Spilled acetone or alcohol must not run from a cabinet's deck down onto the pumps below. It could do so round the solvent pot, which hangs through a 172 mm hole in the deck. The pot's shell is 170 mm across, and a weld bead runs round it under the lid. That lid is a 210 mm disc, held to the deck by four M5 screws on the diagonals, 96 mm from the centre.

Design the seal between lid and deck. It sees no pressure, only puddles and the pot's weight of about 10 kg. The deck is painted sheet, not perfectly flat. 60 a year.

Acetone swells nitrile rubber, so I choose EPDM, which stands both acetone and alcohol. A 2 mm sheet is soft enough to follow the deck's unevenness under four light screws; squeezed by 15% it ends at 1.7 mm.

The outside is 210 mm, level with the lid, so no ledge is left for a puddle to stand on. The bore is 176 mm. That keeps the rubber 3 mm away from the shell and off the weld bead, which would otherwise hold the lid up and leave the rest unsqueezed. A ring 17 mm wide remains.

Four 5.5 mm holes let the M5 screws through, which then keep the ring from shifting. It is cut by laser, as 60 a year do not justify a die.

The ring alone does not seal the screws. Solvent spilled on the lid can creep under their bare heads, through the 5.5 mm holes and down the threads in the deck. I therefore ask the designer of the pot's screws for a bonded washer under each of the four heads, 5.7 x 9 x 1 mm: a stainless ring with an EPDM lip inside. The lip seals, and the ring keeps metal between head and lid. A plain PTFE washer would not do, as the screws earth the pot to the deck, and a static spark could light the solvent. An M5 x 12 still reaches through washer, lid, rubber and the 3 mm deck: 1 + 6 + 1.7 + 3 = 11.7 mm. The model below holds only the rubber ring; until the washers are fitted, the screw holes can leak, and the pot must not be filled.

CAD program (build123d, mm):

```python
"""Solvent gasket."""

import math
from functools import cache
from build123d import *

GASKET_T = 2
SOLVENT_D = 170
SOLVENT_LID = (210, 6)
SOLVENT_BOLT_R = 96
UP = (0, 0, 1)
SIDES, CUT = (-1, 1), Mode.SUBTRACT
ON_BASE = (Align.CENTER, Align.CENTER, Align.MIN)
CLEAR = {3: 3.4, 4: 4.5, 5: 5.5, 6: 6.6, 8: 9, 10: 11}


def at(spot, z_dir=UP, x_dir=None):
    return Location(Plane(origin=spot, x_dir=x_dir, z_dir=z_dir))


def grid(dx, dy, z=0, centre=(0, 0)):
    return [(centre[0] + i * dx / 2, centre[1] + j * dy / 2, z) for i in SIDES for j in SIDES]


def ring(radius, z=0, centre=(0, 0)):
    """Four spots on the diagonals."""
    return grid(radius * math.sqrt(2), radius * math.sqrt(2), z, centre)


def pins(d, spots, way, length, mode=Mode.ADD):
    with Locations(*[at(spot, way) for spot in spots]):
        Cylinder(d / 2, length, align=ON_BASE, mode=mode)


def disc(d, z0, z1, mode=Mode.ADD):
    pins(d, [(0, 0, z0)], UP, z1 - z0, mode)


def holes(d, spots, way, depth):
    pins(d, spots, way, depth, CUT)


@cache
def make_solvent_gasket():
    # Keeps spills on the deck; the screw holes still need bonded washers under the screws' heads
    with BuildPart() as gasket:
        disc(SOLVENT_LID[0], 0, GASKET_T)
        disc(SOLVENT_D + 6, 0, GASKET_T, CUT)
        holes(CLEAR[5], ring(SOLVENT_BOLT_R), UP, GASKET_T)
    return gasket.part


result = make_solvent_gasket()
```
